- Drives the input of a strain wave reducer that tilts a robot's wrist.
- Datum: end face of the reducer's input hub, on its axis.
- Hub: 42 mm outside, 29 mm bore, six M3 threads 4.5 mm deep on a 35.5 mm circle.
- The reducer's fixed case, 90 mm across, ends 6 mm behind the datum.
- Belt: HTD 5M, 9 mm wide, its middle 2.25 mm in front of the datum. The partner pulley has 32 teeth and guides the belt on both sides; the ratio is 1:1.
- A cover leaves 10 mm in front of the datum, within 36 mm of the axis.
- Torque up to 2.7 N m at 4,400 rpm; 5 to 85 °C.
- One per robot, 200 robots a year.

The belt runs almost in the plane of the hub's end, so the pulley has to sit over the hub like a cap. A 42 mm recess, 5 mm deep, centres it and leaves 1 mm to the fixed case.

With 32 teeth the tips lie on 49.8 mm and the grooves are 2.2 mm deep, so 1.7 mm of metal remains between groove and recess. That is thin, but 2.7 N m pulls the belt with only about 106 N. I use 7075-T6 for its strength there.

Six M3 screws go in from the front. They clamp a 4 mm web, and their heads are sunk, so the pulley ends 7.5 mm in front of the datum, inside the cover. One 56 mm flange on the reducer's side is enough, because the partner guides the belt. The piece is turned from bar; grooves and screw seats are milled.

CAD program (build123d, mm):

```python
"""A5 reducer pulley. z runs along its axis, away from the reducer; the brief's datum, the end face of the input hub, lies at z = 84.5."""

import math
from types import SimpleNamespace as Sizes
from build123d import *

EDGE = 0.5
CLEAR = {3: 3.4, 4: 4.5, 5: 5.5, 6: 6.6, 8: 9, 10: 11}
SINK = {3: 6, 4: 7.5, 5: 9.5, 6: 11, 8: 14.5, 10: 17.5}
X, Y, Z, ORIGIN = Vector(1, 0, 0), Vector(0, 1, 0), Vector(0, 0, 1), Vector(0, 0, 0)
DOWN = (Align.CENTER, Align.CENTER, Align.MAX)


def sin(angle):
    return math.sin(math.radians(angle))


def cos(angle):
    return math.cos(math.radians(angle))


def polar(radius, angle, axis=Z):
    """A point round an axis: from x toward y about Z, from x toward z about Y, from y toward z about X."""
    u, v = (Y, Z) if abs(axis.X) > 0.5 else (X, Z) if abs(axis.Y) > 0.5 else (X, Y)
    return u * radius * cos(angle) + v * radius * sin(angle)


def circle_of(centre, axis, diameter, count, start=0):
    return [Vector(centre) + polar(diameter / 2, start + k * 360 / count, axis) for k in range(count)]


def plane(point, out, along=None):
    return Plane(origin=point, z_dir=out, x_dir=along or (X if abs(out.X) < 1e-6 else Z.cross(out)))


def seat(point, out, along=None):
    """The place of a piece whose z points along out."""
    return plane(point, out, along).location


def feature(kind, out, points, d, depth=0, above=0, **more):
    return Sizes(kind=kind, out=out, points=[Vector(p) for p in (points if isinstance(points, list) else [points])], d=d, depth=depth, above=above, **more)


def drilled(out, points, d, depth):
    return feature("drill", out, points, d, depth)


def faced(out, points, d, above, core=0):
    """A round floor at the points, cleared to the height above."""
    return feature("face", out, points, d, 0, above, core=core)


def machine(*features):
    """Cuts the features into the part that is being built."""
    for f in features:
        with BuildPart(mode=Mode.PRIVATE) as cutter:
            if f.kind in ("pocket", "spigot", "face"):
                with BuildSketch():
                    if f.kind == "spigot":
                        Circle(f.d / 2 + f.width)
                        Circle(f.d / 2, mode=Mode.SUBTRACT)
                    elif f.kind == "face":
                        Circle(f.d / 2)
                    elif f.d < f.width:
                        RectangleRounded(f.length, f.width, f.d / 2)
                    else:
                        SlotOverall(f.length, f.width)
                extrude(amount=f.above)
            elif f.kind == "notch":
                with Locations(*{(side * f.length / 2, 0, 0) for side in (-1, 1)}):
                    Cone(0, f.d, 2 * f.depth)
                if f.length:
                    extrude(outline([(0, -f.depth), (f.d, f.depth), (-f.d, f.depth)], Plane.YZ), f.length / 2, both=True)
            else:
                Cylinder(f.d / 2, f.depth, align=DOWN)
            if f.kind in ("tap", "ream") and not f.through:
                Cylinder((f.d - (f.pitch if f.kind == "tap" else 0.2)) / 2, f.pilot, align=DOWN)
            if f.kind == "bore" and f.lead:
                Cone(f.d / 2, f.d / 2 + f.lead, f.lead, align=DOWN)
        with Locations(*[seat(p, f.out, getattr(f, "along", None)) for p in f.points]):
            add(cutter.part, mode=Mode.SUBTRACT)


def outline(points, on=Plane.XY):
    """A polygon through (u, v), or (u, v, radius) where the corner is rounded."""
    with BuildSketch(on, mode=Mode.PRIVATE) as sketch:
        ordered = points if sum(a[0] * b[1] - b[0] * a[1] for a, b in zip(points, points[1:] + points[:1])) > 0 else points[::-1]
        Polygon(*[p[:2] for p in ordered], align=None)
        for u, v, radius in (p for p in points if len(p) > 2):
            fillet(sketch.vertices().sort_by_distance((u, v, 0))[0], radius)
    return sketch.sketch


def spin(points, centre=ORIGIN, axis=Z, mode=Mode.ADD):
    """Revolves the half section (radius, height) about the axis through centre."""
    radial = plane(centre, axis).x_dir
    revolve(outline(points, Plane(origin=centre, x_dir=radial, z_dir=radial.cross(axis))), Axis(centre, axis), mode=mode)


def stepped(*steps, end, inside=False, edge=EDGE):
    """A turned line (radius, z) from steps (diameter, z where it begins), with its proud corners chamfered."""
    way, line = (-1 if inside else 1), []
    for k, (d, start) in enumerate(steps):
        stop = steps[k + 1][1] if k + 1 < len(steps) else end
        drops = [way * (d - steps[j][0]) / 2 if 0 <= j < len(steps) else edge for j in (k - 1, k + 1)]
        a, b = [max(0, min(edge, drop)) if d and stop - start > 2 * edge else 0 for drop in drops]
        line += [(d / 2 - way * a, start), (d / 2, start + a), (d / 2, stop - b), (d / 2 - way * b, stop)]
    return [p for k, p in enumerate(line) if not k or math.dist(p, line[k - 1]) > 1e-6]


def turned(outside, inside=None):
    """The two lines of a turned piece, both with z rising."""
    return Sizes(outside=outside, inside=inside or [(0, outside[0][1]), (0, outside[-1][1])])


def turn(shape):
    spin(shape.outside + shape.inside[::-1])


WAVE_25 = Sizes(flange=115, thick=9, circle=102, count=12, screw=4, body=90, depth=27.5, top=18, face=21, output=76, out_circle=57, out_count=12, out_screw=4, out_depth=6, shaft=35, bore=29, end=33.5, hub=42, in_circle=35.5, rings=())


def input_ring(unit, centre, axis):
    return circle_of(centre, axis, unit.in_circle, 6)


BELT_PITCH = 5
WRIST_TEETH = 32
A5_FACE = 30


def pitch_d(teeth):
    return teeth * BELT_PITCH / math.pi


def turned_piece(shape, *features, keyway=None, flats=None, socket=None):
    """A turned piece with its holes; keyway is (width, reach from the axis), flats and socket are hexagons (across flats, from, to)."""
    with BuildPart() as piece:
        turn(shape)
        if keyway:
            Box(keyway[1], keyway[0], 1000, align=(Align.MIN, Align.CENTER, Align.CENTER), mode=Mode.SUBTRACT)
        for hexagon in filter(None, (flats, socket)):
            with BuildSketch(Plane.XY.offset(hexagon[1])):
                if hexagon is flats:
                    Circle(0.7 * hexagon[0])
                RegularPolygon(hexagon[0] / 2, 6, major_radius=False, mode=Mode.SUBTRACT if hexagon is flats else Mode.ADD)
            extrude(amount=hexagon[2] - hexagon[1], mode=Mode.SUBTRACT)
        machine(*features)
    return piece.part


TOOTH_FACE, RIM, GROOVE_W, GROOVE_DEPTH, PITCH_LINE = 10.5, 2, 3.2, 2.2, 0.57


def tip_d(teeth):
    return round(pitch_d(teeth) - 2 * PITCH_LINE, 2)


WRIST_TIP = tip_d(WRIST_TEETH)
WRIST_RIM = 56
WRIST_TRACK = 81.5
WRIST_PULLEY_END = WRIST_TRACK + TOOTH_FACE
A5_INPUT = A5_FACE + WAVE_25.face + WAVE_25.end
A5_PULLEY_SCREWS = input_ring(WAVE_25, Z * (A5_INPUT + 4), Z)
A5_REDUCER_PULLEY = Sizes(teeth=WRIST_TEETH, track=WRIST_TRACK, keyway=None, holes=[faced(Z, A5_PULLEY_SCREWS, SINK[3], WRIST_PULLEY_END - A5_INPUT - 4), drilled(Z, A5_PULLEY_SCREWS, CLEAR[3], 4)],
                          shape=turned(stepped((WRIST_RIM, WRIST_TRACK - RIM), (WRIST_TIP, WRIST_TRACK), end=WRIST_PULLEY_END, edge=0.3),
                                       stepped((WAVE_25.hub, WRIST_TRACK - RIM), (24, A5_INPUT), end=WRIST_PULLEY_END, inside=True, edge=0.3)))
sizes = A5_REDUCER_PULLEY

blank = turned_piece(sizes.shape, *sizes.holes, keyway=sizes.keyway)
with BuildPart() as wheel:
    add(blank)
    with BuildSketch(Plane.XY.offset(sizes.track)):
        with PolarLocations(tip_d(sizes.teeth) / 2, sizes.teeth):
            SlotOverall(2 * GROOVE_DEPTH, GROOVE_W)
    extrude(amount=TOOTH_FACE, mode=Mode.SUBTRACT)

result = wheel.part
```
